- Frame part halfway up a delivery robot's body. It carries the track in which the cargo door slides, and ties the side strips together. Light loads, indoors.
- Datum: body axis, rear +y, angles from +x.
- Through it pass a cargo tub (x ±126.4, front y −148.9, rear radius 186.4) and four 20 × 20 uprights at ±142/±65, up to 0.65 out of place. Four 4 mm cables also rise through it, at x −142, y −22 to 18.
- Below: steel feet 3.8 thick in all, at ±187/±9, held by M4 × 8 screws from beneath.
- On top: the track, radius 188.7 to 198.7, from −47° to 146°. M3 screws on radius 181 at −38, 10, 38 and 142°. Under it a moulding stub, up to 3 across and 1 deep, at radius 194, 49.7°.
- Outside: a skin panel of inner radius 199.
- Screws with 7.6 heads are driven up through it at ±97/−164, −172/−22 and −165/60.
- Yearly need: 2,000.

The track needs a flat, continuous seat, so I make one ring instead of several brackets. It is laser-cut from 5052 aluminium. High in a narrow robot its mass matters: about 0.4 kg, against 1.2 in steel.

The outer radius is 198.3, which leaves 0.7 to the skin. The window's rear edge is at radius 188, so the remaining 10 mm rim lies under the track. The tub passes with about 2 at the sides and front, and 1.6 at the rear. The window's side bays clear each upright by 0.7, just over its possible error.

At 4.76 thick the plate takes its own threads. An M4 × 8 screw through 3.8 of steel has 4.2 left, so it ends below the surface on which the track lies.

Four 9 mm holes let the 7.6 heads and a long driver through. A pocket 5 across and 2.2 deep at its point swallows the moulding stub, which would otherwise tilt the track.

The part in build123d (millimetres):

```python
"""Waist plate."""

import math
from build123d import *

WALL = 3
CAP_POSTS = [(-97, -164, 100), (97, -164, 100), (-172, -22, 60), (-165, 60, 60)]  # x, y of the screws driven up through the plate; the third value, the length of the post that each one holds, is not used here
CAP_ACCESS = 9
DOOR_R = 195.5
BAY_W = 245
BAY_FRONT = -145
BAY_REAR_R = 182.5
MEDIUM = 4.76
WAIST_R = 198.3
UPRIGHT = 20
UPRIGHT_PATTERN = (284, 130)
RAIL_FOOT_X = 187
RAIL_FOOT_Y = 9
UPRIGHT_PLAY = 0.7  # in the waist plate: 0.15 for the upright's place, 0.25 for its twist, 0.25 for profile and cut
TRACK_ENDS, TRACK_LUG_R, TRACK_LUGS = (-46.7, 146), 181, (-38, 10, 38, 142)  # no screw stands over a stay's foot
TRACK_GATE, GATE_POCKET = (DOOR_R - WALL / 2, sum(TRACK_ENDS) / 2), (5, 2.2)  # radius and angle of its gate; the waist plate's pocket under the vestige, and the depth of its point


def tan(degrees):
    return math.tan(math.radians(degrees))


def polar(r, degrees):
    return r * math.cos(math.radians(degrees)), r * math.sin(math.radians(degrees))


def grid(x, y, centre=(0, 0)):
    """The corners of a pattern x by y."""
    return [(centre[0] + i * x / 2, centre[1] + j * y / 2) for i in (-1, 1) for j in (-1, 1)]


def turned(*points):
    """A body of revolution about z from its corners (r, z)."""
    return Solid.revolve(Face(Wire.make_polygon([(r, 0, z) for r, z in points])), 360, Axis.Z)


def holes(d, places):
    """Round holes in the sketch that is being drawn."""
    add([Pos(x, y) * Face(Wire.make_circle(d / 2)) for x, y in places], mode=Mode.SUBTRACT)


with BuildSketch() as window:
    with Locations((0, BAY_FRONT - 6)):
        RectangleRounded(BAY_W + 12, 400, 20, align=(Align.CENTER, Align.MIN))
    with BuildSketch(mode=Mode.INTERSECT):
        Circle(BAY_REAR_R + 5.5)
        with Locations((0, -100)):
            Rectangle(300, 200)
    RectangleRounded(*[span + UPRIGHT + 2 * UPRIGHT_PLAY for span in UPRIGHT_PATTERN], 1.5)
with BuildPart() as plate:
    with BuildSketch():
        Circle(WAIST_R)
        add(window.sketch, mode=Mode.SUBTRACT)
        holes(4, grid(2 * RAIL_FOOT_X, 2 * RAIL_FOOT_Y))
        holes(3, [polar(TRACK_LUG_R, a) for a in TRACK_LUGS])
        holes(CAP_ACCESS, [post[:2] for post in CAP_POSTS])
    extrude(amount=MEDIUM)
    r, depth = GATE_POCKET[0] / 2, GATE_POCKET[1]
    add(Pos(*polar(*TRACK_GATE), MEDIUM) * turned((0, 0), (r, 0), (r, r * tan(31) - depth), (0, -depth)), mode=Mode.SUBTRACT)

result = plate.part
```
